On top of a hedge-shear pivot, a pair of disc springs (16 mm outside, 8.2 mm bore) presses down with 600 N. Directly below is an aluminium lever with a slot 10.5 x 8.3 mm for the M8 pivot bolt, so the springs need a hard seat that bridges it. Nothing turns at this point.

The same piece has to hold a snap-on plastic cap that stands on the lever. The cap's skirt has a 17.1 mm bore. Its inner bead narrows this to 16.4 mm between 1.0 and 1.3 mm above the lever, then widens again at 45 degrees. The cap must come off by prising. Rain gets in, and 20,000 pieces are needed a year.

The seat is C10C steel, upset from wire with a thin web that is pierced out, then tumbled and zinc plated against rain. At this volume that is quicker than turning, and the shape has one step and no undercut.

It is 2.4 mm thick to carry the springs across the lever's slot. The 15.6 mm foot leaves about 107 mm² on the aluminium round the slot, so 600 N gives under 6 MPa. The 8.4 mm bore clears the M8 bolt.

The top widens to a 17 mm rim, 0.8 mm thick, which the cap's bead passes and then sits under with a 0.3 mm catch all round. The rim's underside slopes at 45 degrees to match the bead, so a firm pull lifts the cap off. The foot stays 0.4 mm clear of the bead.

CAD program (FreeCAD, mm):

```python
"""Thrust washer."""

import FreeCAD as App
import Part
from FreeCAD import Vector

WASHER_BORE, WASHER_D, WASHER_T = 8.4, 15.6, 2.4
RIM_D, RIM_T = 17, 0.8  # of the thrust washer; the cap snaps under it


def washer_profile(bore):
    """Radius and height, from the bore round the foot and the rim, whose underside slopes at 45 degrees."""
    return [(bore / 2, 0), (WASHER_D / 2, 0), (WASHER_D / 2, WASHER_T - RIM_T - (RIM_D - WASHER_D) / 2),
            (RIM_D / 2, WASHER_T - RIM_T), (RIM_D / 2, WASHER_T), (bore / 2, WASHER_T)]


points = [Vector(r, 0, z) for r, z in washer_profile(WASHER_BORE)]
profile = Part.Face(Part.makePolygon(points + points[:1]))
washer = profile.revolve(Vector(0, 0, 0), Vector(0, 0, 1), 360)

result = washer
Part.show(result)
```
